- Hangs one end of a server rail on a rack post, and takes the screw that secures the server.
- Datums: post's outer face, centre of the unit's middle hole.
- Post: 2 to 3 mm thick; 9.5 mm square holes at the centre and 15.875 mm above and below. Hole columns stray 0.8 mm sideways, of which the rail's own play takes up 0.4 mm; height should be held closely.
- Rail flange: 1.2 mm steel, 42.5 mm high, flat from 6.5 mm on the chassis side of the hole centres to 7.75 mm on the other. It must stay on for good.
- Server ear: 32 mm high, lands in front of the flange. Screw heads 1.65 mm high and 5.7 mm wide stand between the two, 11 mm above and below centre and 7 mm to the chassis side of it.
- An M5 screw reaches 7.5 mm beyond the ear's rear face.
- Load: 79 N downwards.
- 240,000 a year; low cost.

Pegs, thread and fixing all have to keep their places on the 31.75 mm pitch, so one zinc die casting makes them together. Its plate is 1.8 mm thick and lies between post and flange.

The pegs are 9.2 mm in height, for 0.15 mm of play a side, but only 8.2 mm across, so they float 0.65 mm. With the rail's 0.4 mm, that covers the columns' 0.8 mm. The 0.3 mm fillets at their roots are wider than the play in height and can hold the plate 0.3 mm off the post; the rail's latch leaves at least 0.8 mm there. They are 4 mm long with chamfered ends. Each has a 4.5 mm core, which keeps its walls near the plate's thickness. In shear, 79 N on one peg is less than 2 MPa.

Two studs pass through the flange and are staked into pads 1.7 mm high. The central seat stands level with them, so the 1.65 mm screw heads clear the flange and the ear is clamped on solid metal. From the seat to the end of a 3 mm boss there are 7.7 mm for the tapped M5 hole, just enough for the screw.

CAD program (CadQuery, mm):

```python
"""Peg block. Origin on the face that lies on the post, at the centre of the middle hole; x upright in the rack, y outward from the chassis, pegs along +z. Its two studs are staked over the flange."""

import cadquery as cq

HOLE_COLUMNS, CHASSIS_W, PEG_PITCH = 465.1, 437, 31.75
PEG_Z = (HOLE_COLUMNS - CHASSIS_W) / 2
T = 1.2
SLIDE_T = 6.3  # the rail's thickness, which passes between the chassis and the rack's 450 mm opening
FLANGE_W = 42.5
FLANGE_H = 15.5
FLANGE_R = 2.5
BLOCK_T, BLOCK_DROP = 1.8, 6.4
PEG_H, PEG_W = 9.2, 8.2  # close in the hole's height, and free to float across it
PEG_L, PEG_R, PEG_LEAD, PEG_CORE, ROOT_R = 4, 1.5, 0.6, 4.5, 0.3
BOSS_L, LOCK_THREAD, LOCK_SINK = 3, 5, 5.6  # the boss's length and its thread
SEAT_D = 8.6  # a seat stands level with the pads, so that the lock screw clamps the ear on solid metal
STUD_W, STUD_L, PAD_W, PAD_L, PAD_H, PAD_R = 5.5, 8.5, 6.5, 9.5, 1.7, 0.7
DRAFT = 1.5
FLANGE_Y = -BLOCK_T - T  # outer face of the flange
SEAT_Y = FLANGE_Y - PAD_H
FLANGE_TOP = SLIDE_T + FLANGE_H

top = FLANGE_TOP - PEG_Z
plate = (
    cq.Workplane("XY", origin=(0, (top - BLOCK_DROP) / 2, -BLOCK_T))
    .box(FLANGE_W, top + BLOCK_DROP, BLOCK_T, centered=(True, True, False))
    .edges("|Z")
    .fillet(FLANGE_R)
)

# hollow pegs
peg_outline = cq.Sketch().rect(PEG_H, PEG_W).vertices().fillet(PEG_R)
cores = (
    cq.Workplane("XY", origin=(0, 0, PEG_L))
    .rarray(PEG_PITCH, 1, 2, 1)
    .circle(PEG_CORE / 2)
    .extrude(-PEG_L, taper=2 * DRAFT)
)
pegs = (
    cq.Workplane("XY")
    .rarray(PEG_PITCH, 1, 2, 1)
    .placeSketch(peg_outline)
    .extrude(PEG_L, taper=DRAFT)
    .edges(">Z")
    .chamfer(PEG_LEAD)
    .cut(cores)
)

boss = cq.Workplane("XY").circle(PEG_W / 2).extrude(BOSS_L)

# roots of the pegs and the boss, and the floors of the cores
block = (
    plate.union(pegs)
    .union(boss)
    .edges(
        cq.selectors.BoxSelector(
            (-FLANGE_W / 2 + 0.25, -PEG_W / 2 - 0.5, -0.1),
            (FLANGE_W / 2 - 0.25, PEG_W / 2 + 0.5, 0.1),
        )
    )
    .fillet(ROOT_R)
)

# studs with their staked pads
studs = (
    cq.Workplane("XY", origin=(0, 0, -BLOCK_T))
    .rarray(PEG_PITCH, 1, 2, 1)
    .slot2D(STUD_L, STUD_W, 90)
    .extrude(-T)
)
pads = (
    cq.Workplane("XY", origin=(0, 0, FLANGE_Y))
    .rarray(PEG_PITCH, 1, 2, 1)
    .slot2D(PAD_L, PAD_W, 90)
    .extrude(-PAD_H)
    .edges("<Z")
    .fillet(PAD_R)
)

seat = (
    cq.Workplane("XY", origin=(0, 0, -BLOCK_T))
    .circle(SEAT_D / 2)
    .extrude(SEAT_Y + BLOCK_T, taper=DRAFT)
)

result = (
    block.union(studs)
    .union(pads)
    .union(seat)
    .faces("<Z")
    .workplane(origin=(0, 0, SEAT_Y))
    .cskHole(LOCK_THREAD, LOCK_SINK, 90)
)
```
